Task: the hub of a friction clutch that protects a robot's flipper shaft. It turns with a 12 mm shaft and grips a 10 mm thick driver between two friction washers.

Places count along the shaft from the driver's near face:

- Driver: 0 to 10, bore 24.06 mm, free to turn on the hub.
- Friction washers: 48 mm outside, 24.3 mm bore, 1.5 mm thick, one on each side.
- Pressure plate: -4.5 to -1.5. It must turn with the hub yet slide.
- Disc spring: bore 25.4 mm, 2.2 or 2.85 mm high as fitted, pressing with up to 2,870 N.
- Nut: M24 x 1.5, 12 mm high, behind the spring.
- Magnet ring: bore 20.06 mm, -32.5 to -28.5.
- Key in the shaft: 4 x 4 x 45, from -31 to 14, its top 7.5 mm from the axis.

Keep between -33.3 and 16. The clutch slips at 40 N m. Quantity: 300 a year.

One turned piece in hard-anodised 7075-T6 does the whole job. A 48 mm flange, 4 mm thick, backs the far washer. From it a 24 mm barrel carries the driver, the plate and the M24 x 1.5 thread, and a 20 mm end takes the magnet ring.

Two flats 21 mm apart turn the pressure plate with the hub. They stop 1 mm short of the driver, which keeps a full round to run on.

The torque goes through the key, so the keyway runs the hub's full length. At 40 N m the key pushes with 40 / 0.0066 = 6,060 N on a flank of 41 x 1.84 mm, which is 80 MPa and low for this alloy. An M4 set screw, square to the key, only places the hub along the shaft. Thread, bore and flange face are cut in one chucking so that the washers press evenly.

The model, in CadQuery:

```python
"""Clutch hub. The driver's near face, the brief's 0, lies at z = 61. Keyed over its whole length: 80 MPa on the key's flank at 40 N m. The set screw only places it along the shaft."""

import cadquery as cq

BOTH = (1, -1)
EDGE = 0.4  # lead-in on turned ends and shoulders
SHAFT_D = 12
GEAR_FACE = (61, 71)
CLUTCH_D = 24
CLUTCH_FLAT = 21
CLUTCH_SCREW = 36.5
CLUTCH_KEY = (4, 45)
CLUTCH_KEYWAY = 7.8
LINING = 1.5
SENSOR_WALL = 28

NOSE_D = 20
SHOULDER = 42
FLANGE_D = 48
FLANGE = (GEAR_FACE[1] + LINING, 76.5)

# The half section, counter-clockwise, with its square outer corners chamfered.
section = [
    (SHAFT_D / 2 + EDGE, SENSOR_WALL),
    (NOSE_D / 2 - EDGE, SENSOR_WALL),
    (NOSE_D / 2, SENSOR_WALL + EDGE),
    (NOSE_D / 2, SHOULDER),
    (CLUTCH_D / 2 - EDGE, SHOULDER),
    (CLUTCH_D / 2, SHOULDER + EDGE),
    (CLUTCH_D / 2, FLANGE[0]),
    (FLANGE_D / 2 - EDGE, FLANGE[0]),
    (FLANGE_D / 2, FLANGE[0] + EDGE),
    (FLANGE_D / 2, FLANGE[1] - EDGE),
    (FLANGE_D / 2 - EDGE, FLANGE[1]),
    (SHAFT_D / 2 + EDGE, FLANGE[1]),
    (SHAFT_D / 2, FLANGE[1] - EDGE),
    (SHAFT_D / 2, SENSOR_WALL + EDGE),
]
hub = cq.Workplane("XZ").polyline(section).close().revolve(360, (0, 0), (0, 1))

flats = (
    cq.Workplane("XY", origin=(0, 0, SENSOR_WALL))
    .pushPoints([(0, s * (CLUTCH_FLAT / 2 + 15) / 2) for s in BOTH])
    .rect(30, 15 - CLUTCH_FLAT / 2)
    .extrude(GEAR_FACE[0] - 1 - SENSOR_WALL)
)
keyway = (
    cq.Workplane("XY", origin=(0, 0, SENSOR_WALL))
    .center(CLUTCH_KEYWAY / 2, 0)
    .rect(CLUTCH_KEYWAY, CLUTCH_KEY[0])
    .extrude(FLANGE[1] - SENSOR_WALL)
)
set_screw = cq.Workplane("XZ").center(0, CLUTCH_SCREW).circle(4 / 2).extrude(-11)

result = hub.cut(flats).cut(keyway).cut(set_screw)
```
